Three upright rods steer a lifting platform, and each needs a bearing in a fixed aluminium deck. That makes 450 bearings a year.

Datum: the deck's top, on the rod's axis. The deck is 12 thick, with a 36 H7 bore and room for four M6 threads on a 48 circle. The rod is chromed, 24.85 in diameter, and travels 60 mm, slowly, a few hundred times a day. In a hard stop one rod may take 950 N sideways, 72 mm above the deck.

Your part is also the hard stop at both ends, 2 mm beyond the stroke. At the bottom of the stroke a cup on the rod has its rim 12 above the deck. At the top, a 40 mm washer on the rod's lower end is 52 below it. Grease comes by a thin tube with an M6 fitting, from a direction that differs at each rod.

The stops fix the length. A flange 10 high meets the cup after 2 mm of overtravel, and a sleeve 50 long meets the washer. Together they guide the rod over 60 mm, 2.4 times its diameter.

Phosphor bronze suits slow greased sliding on chrome. The bore is 25, which gives 0.15 of play. With 950 N acting 62 mm above the flange, the pressure peaks near 6.5 MPa at the bore's end, low for bronze under a load that lasts a moment.

It is turned from bar. The sleeve's outside, 0.03 under the deck's bore, the flange's seat and the bore are cut in one chucking, so the rod stands square to the deck.

The 60 mm flange has four holes for M6 at equal steps. The bush can thus be turned by quarters until its grease port faces the tube. The port is an M6 thread in the flange's rim, with a 3 mm hole on to the bore.

The model, in build123d:

```python
"""Guide bush."""

import math
from build123d import *

POST_D = 60
POST_BORE = 36
POST_PCD = 48
NUT_FLANGE = 10
GUIDE_BUSH_L = 50
NIPPLE_THREAD = (6, 6)
GREASE_HOLE = 3
ROD_D = 25
PITCH = {3: 0.5, 4: 0.7, 5: 0.8, 6: 1, 8: 1.25, 10: 1.5, 12: 1.75}
TAP_DRILL = {3: 2.5, 4: 3.3, 5: 4.2, 6: 5, 8: 6.8, 10: 8.5, 12: 10.2}
CLEAR = {3: 3.4, 4: 4.5, 5: 5.5, 6: 6.6, 8: 9, 10: 11, 12: 12.5}
SLIP = 0.03
DOWN = (Align.CENTER, Align.CENTER, Align.MAX)


def polar(radius, angle):
    return radius * math.cos(math.radians(angle)), radius * math.sin(math.radians(angle))


def circle_of(pcd, count, start=0, centre=(0, 0)):
    return [(centre[0] + x, centre[1] + y) for x, y in (polar(pcd / 2, start + 360 * k / count) for k in range(count))]


def endward(way, x, y, z):
    """Own z points to the front or the rear, own y up."""
    return Plane((x, y, z), x_dir=(-way, 0, 0), z_dir=(0, way, 0)).location


def revolved(*points, mode=Mode.ADD):
    """Revolves a section about z. Each point is (diameter, z) or (diameter, z, chamfer)."""
    with BuildSketch(Plane.XZ) as section:
        Polygon(*[(p[0] / 2, p[1]) for p in points], align=None)
        for d, z, size in (p for p in points if len(p) == 3):
            chamfer(section.vertices().sort_by_distance((d / 2, z, 0))[0], size)
    revolve(section.sketch, Axis.Z, mode=mode)


def hole(d, depth, lead_in=0):
    """A flat-bottomed hole down from each current location."""
    Cylinder(d / 2, depth, align=DOWN, mode=Mode.SUBTRACT)
    if lead_in:
        Cone(d / 2, d / 2 + lead_in, lead_in, align=DOWN, mode=Mode.SUBTRACT)


def drill_depth(d, thread):
    return thread + 3 * PITCH[d]


def tapped(d, thread):
    """A blind thread, and its core hole three pitches deeper."""
    hole(d, thread)
    hole(TAP_DRILL[d], drill_depth(d, thread))


GREASE_PORT = endward(-1, 0, -POST_D / 2, NUT_FLANGE / 2)


def flanged_sleeve(bore, length):
    """The body of the guide bush; the origin is under its flange."""
    revolved((bore, -length, 0.8), (POST_BORE - SLIP, -length, 0.8), (POST_BORE - SLIP, 0), (POST_D, 0, 0.5), (POST_D, NUT_FLANGE, 0.5), (bore, NUT_FLANGE, 0.8))
    with Locations(circle_of(POST_PCD, 4, 45)):
        Hole(CLEAR[6] / 2)
    with Locations(GREASE_PORT):
        tapped(*NIPPLE_THREAD)
        hole(GREASE_HOLE, POST_D / 2)


with BuildPart() as bush:
    flanged_sleeve(ROD_D, GUIDE_BUSH_L)

result = bush.part
```
